Please design the upright between a robot's deck and its camera head.

At the bottom it stands on a flat aluminium foot plate with a 24 mm cable hole. At the top it enters an aluminium socket with a bore of 40.1 mm, and stops 8 mm inside on a shoulder whose opening is 34 mm. From the foot plate to that shoulder is 140 mm. It is joined to both for good.

Two coiled leads live inside and need 30 mm of width. Their plug, 18 mm across, is drawn up through the top whenever the head is fitted, and mustn't catch on the way.

The head weighs about 2 kg. People will grab it: allow for 200 N sideways, 320 mm above the foot plate. Outdoor use, 20 robots a year, one post each.

A round tube does this job with little more than two saw cuts, so the post is a 140 mm length of 6061-T6 tube, welded to foot and socket, which are aluminium too.

The socket asks for 40 mm outside. Extruded tube can be some 0.3 mm over that, and then doesn't enter the 40.1 mm bore: where it is, the top 8 mm are skimmed to 40 mm. I choose a 3 mm wall, which makes the bore 34 mm, the same as the opening in the socket's shoulder. The plug then meets no step as it is drawn up, and the coiled leads have 4 mm to spare.

A pull of 200 N at 320 mm bends the foot of the tube with 64 N m. The section modulus is π × (40⁴ - 34⁴) / (32 × 40) = 3,000 mm³, so the stress is 21 MPa. That is low even for 6061 softened beside a weld. The tube needs no holes, because the leads come in through the foot and leave at the top.

The part in build123d (millimetres):

```python
"""Post. z counts from the ground: the foot plate's top is at z = 151, the socket's shoulder at z = 291."""

from build123d import *

CUT, ADD = Mode.SUBTRACT, Mode.ADD
DECK_Z = (138, 143)
FOOT_T = 8
POST_D = 40
SOCKET_Z = (283, 328)


def discs(d, points=((0, 0),)):
    with BuildSketch() as sketch:
        with Locations(*points):
            Circle(d / 2)
    return sketch.sketch


def merged(*shapes, less=(), r=0, where=lambda v: True):
    """Sketches joined and cut, with the chosen corners rounded."""
    with BuildSketch() as sketch:
        for shape in shapes:
            add(shape)
        for shape in less:
            add(shape, mode=CUT)
        if r:
            fillet(sketch.vertices().filter_by(where), r)
    return sketch.sketch


def prism(axis, span, sketch, mode=ADD, frame=Pos()):
    """Extrudes a sketch along an axis, between the two levels of span."""
    low, high = sorted(span)
    plane = {"X": Plane.YZ.offset(low), "Y": Plane.XZ.offset(-high), "Z": Plane.XY.offset(low)}[axis]
    place = frame * plane.location
    extrude(sketch.moved(place), amount=high - low, dir=Plane(place).z_dir, mode=mode)


bore = POST_D - 6
outside = POST_D
span = (DECK_Z[1] + FOOT_T, SOCKET_Z[0] + 8)

with BuildPart() as ring:
    prism("Z", span, merged(discs(outside), less=[discs(bore)] if bore else []))

result = ring.part
```
